Signal lamps shine through a curved slot at each front corner of a vehicle, and the slot needs a translucent cover. The steel skirt there has an inside radius of 148 mm; the slot spans 25.5° to each side of the middle and is 22 mm high. Behind the skirt is a plastic housing with a window of the same size. Its wall is 3.8 mm thick with an outside radius of 147.7 mm, and it will be given a seat to suit the cover. Green and red LEDs sit on a flat board 18 to 32 mm behind the slot and should read as an even band, not as dots. The cover must keep dust out and stand wiping. 400 a year, indoors.

The cover is a plain curved strip, the same height all along and bent about one axis. That needs no mould: I laser-cut it from 2 mm opal acrylic and bend it hot over a form. Opal sheet scatters the light, so the LEDs blend into a band.

The outside radius is 147.7 mm, flush with the housing, so the strip lies just behind the skirt and cannot be pushed out through the slot. At 2 mm it leaves 1.8 mm of the housing's wall behind its seat.

It is 30 mm high and spans 27.2° to each side. That laps the slot by 4 mm above and below and by a little over 4 mm at the ends. The lap is the gluing surface, closes the slot to dust, and hides the cut edges behind the steel. Laid flat the strip is about 139 mm long.

The model, in CadQuery:

```python
"""Lamp lens."""

import cadquery as cq

CORNER_R = 150
SKIRT_T = 2
LAMP_ANGLE = 25.5
LAMP_H = 22
LENS_T = 2
LENS_ANGLE, LENS_H = LAMP_ANGLE + 1.7, LAMP_H + 8
HOUSING_R = CORNER_R - SKIRT_T - 0.3


lens = (
    cq.Workplane("XZ")
    .moveTo(HOUSING_R - LENS_T / 2, 0)
    .rect(LENS_T, LENS_H)
    .revolve(2 * LENS_ANGLE, (0, 0, 0), (0, 1, 0))
    .rotate((0, 0, 0), (0, 0, 1), -LENS_ANGLE)
)

result = lens
```
